Under the neck of a companion robot, this gear turns the head, keeps it from being pulled out, and ends its travel at 92° to each side. Heights count from the lower end of the body's guide tube, 30 mm outside and 25.4 mm inside. The head's 25 mm spigot ends at −2.5, with a flat 10.5 mm behind the axis and three pilot holes for 2.2 × 9.5 mm screws on a 9.5 mm radius, the first straight ahead. The driving gear has 22 teeth of module 1.5 and 20°, thinned by 0.18 mm, lies 31.5 mm behind the axis and spans −9 to −4. Two stops beside the tube reach out to a 19.5 mm radius and up to +8; their faces lie 104° to each side of straight ahead. A lead with a plug 9 mm across passes down the axis. Expect 45 N of lift and a hand's twist of 1 N m. Twenty are needed yearly.

Gear, retaining flange and stop lug all belong at the spigot's end, and powder printing in PA12 makes them one part, laid flat for true teeth.

The centre distance leaves 20 teeth. They are 6 mm wide, 1 mm more than the driver's, so the driver can sit a little high and still mesh over its full width. The 33 mm flange can't enter the 25.4 mm bore, so it takes the lift; it runs 0.5 mm below the tube.

With stops at 104° and travel to 92°, the lug spans 24°, straight ahead. It rises outside the tube to +4 and meets a stop over about 4 × 4 mm. At 17.5 mm radius, 1 N m is 57 N, or under 4 MPa.

A 2 mm pocket with a flat fits the spigot and shares the torque with the screws. The screw heads sink into 4.8 mm counterbores, which leave about 1 mm of wall to the tooth roots and to the 12 mm bore. The bore's lower edge is rounded for the lead, which thins the inner wall to about 0.3 mm at its rim.

The model, in CadQuery:

```python
"""Neck gear. Screwed under the spigot; its flange keeps the head from lifting, and its lug takes a twist of the head into the shell.

The guide tube's lower end lies at z = 105, the spigot's axis is the z axis, and straight ahead is -y.
"""

import math
import cadquery as cq

SMALL_CLEAR = 2.5
SMALL_HEAD_BORE = 4.8
PLAY = 0.3  # a side, round printed and laser-cut seats
GRIP = 0.02  # a side, in push fits
SPIGOT_D = 25
END_FLOAT = 0.5
GUIDE_D = 30
GUIDE_Z = 105
MODULE = 1.5
PRESSURE_ANGLE = 20
BACKLASH = 0.35
NECK_TEETH = 20
GEAR_Z = 96
NECK_GEAR_T = 6
FLANGE_D = 33
TOOTH_CHAMFER = 0.8
FLANGE_TOP = GUIDE_Z - END_FLOAT
SPIGOT_Z, SPIGOT_FLAT, GEAR_PLAY = FLANGE_TOP - 2, 10.5, 0.15  # the spigot's flatted end in the neck gear
GEAR_SCREW_R, GEAR_SEAT_T = 9.5, 3.5
LUG_ANGLE = 24
LUG_R = 19.5
LUG_TOP = 109
CABLE_WAY_D = 12

GEAR_SCREWS = [(GEAR_SCREW_R * math.sin(math.radians(turn)), -GEAR_SCREW_R * math.cos(math.radians(turn))) for turn in (0, 120, 240)]


def spigot_end(grow=0):
    """The flat at the back clocks the neck gear and takes its torque."""
    r, flat = SPIGOT_D / 2 + grow, SPIGOT_FLAT + grow
    x = math.sqrt(r**2 - flat**2)
    return (
        cq.Workplane("XY", origin=(0, 0, SPIGOT_Z))
        .moveTo(-x, flat)
        .threePointArc((0, -r), (x, flat))
        .close()
        .extrude(FLANGE_TOP - SPIGOT_Z)
    )


def spur_gear(teeth, width):
    """Involute teeth on z = GEAR_Z, one of them on +x, with their ends chamfered to slide into mesh."""
    pitch = MODULE * teeth / 2
    base, root, tip = pitch * math.cos(math.radians(PRESSURE_ANGLE)), pitch - 1.25 * MODULE, pitch + MODULE

    def unrolled(r):
        angle = math.acos(min(base / r, 1))
        return math.tan(angle) - angle

    def flank(r, side):
        angle = (math.pi * MODULE - BACKLASH) / (4 * pitch) + unrolled(pitch) - unrolled(r)
        return r * math.cos(angle), side * r * math.sin(angle)

    radii = [base + (tip + PLAY - base) * (k / 6) ** 2 for k in range(7)]
    tooth = (
        cq.Workplane("XY", origin=(0, 0, GEAR_Z - 1))
        .spline([flank(r, 1) for r in radii])
        .lineTo(*flank(tip + PLAY, -1))
        .spline([flank(r, -1) for r in reversed(radii)])
        .lineTo(*flank(root - 1, -1))
        .lineTo(*flank(root - 1, 1))
        .close()
        .extrude(width + 2)
    )
    outline = cq.Workplane("XY", origin=(0, 0, GEAR_Z - 1)).circle(root).extrude(width + 2)
    for k in range(teeth):
        outline = outline.union(tooth.rotate((0, 0, 0), (0, 0, 1), 360 * k / teeth))
    outline = (
        outline.edges("|Z")
        .filter(lambda e: math.hypot(e.Center().x, e.Center().y) < root + GRIP)
        .fillet(0.3 * MODULE)
    )
    return (
        cq.Workplane("XY", origin=(0, 0, GEAR_Z))
        .circle(tip)
        .extrude(width)
        .edges("%CIRCLE")
        .chamfer(TOOTH_CHAMFER)
        .intersect(outline)
    )


flange_z = GEAR_Z + NECK_GEAR_T
flange = cq.Workplane("XY", origin=(0, 0, flange_z)).circle(FLANGE_D / 2).extrude(FLANGE_TOP - flange_z)
lug = (
    cq.Workplane("YZ")
    .polyline([
        (GEAR_SCREW_R, flange_z),
        (LUG_R, flange_z),
        (LUG_R, LUG_TOP),
        (GUIDE_D / 2 + 2 * PLAY, LUG_TOP),
        (GUIDE_D / 2 + 2 * PLAY, FLANGE_TOP),
        (GEAR_SCREW_R, FLANGE_TOP),
    ])
    .close()
    .revolve(LUG_ANGLE, (0, 0, 0), (0, 1, 0))
    .rotate((0, 0, 0), (0, 0, 1), 180 - LUG_ANGLE / 2)
)
underside = cq.Workplane("XY", origin=(0, 0, GEAR_Z))

gear = (
    spur_gear(NECK_TEETH, NECK_GEAR_T)
    .union(flange)
    .union(lug)
    .cut(spigot_end(GEAR_PLAY))
    .cut(underside.circle(CABLE_WAY_D / 2).extrude(FLANGE_TOP - GEAR_Z))
)
gear = (
    gear.faces("<Z")
    .edges(cq.selectors.NearestToPointSelector((0, 0, GEAR_Z)))
    .fillet(TOOTH_CHAMFER)  # the lead's way out
)
screw_holes = underside.pushPoints(GEAR_SCREWS).circle(SMALL_CLEAR / 2).extrude(FLANGE_TOP - GEAR_Z)
head_bores = underside.pushPoints(GEAR_SCREWS).circle(SMALL_HEAD_BORE / 2).extrude(SPIGOT_Z - GEAR_SEAT_T - GEAR_Z)

result = gear.cut(screw_holes).cut(head_bores)
```
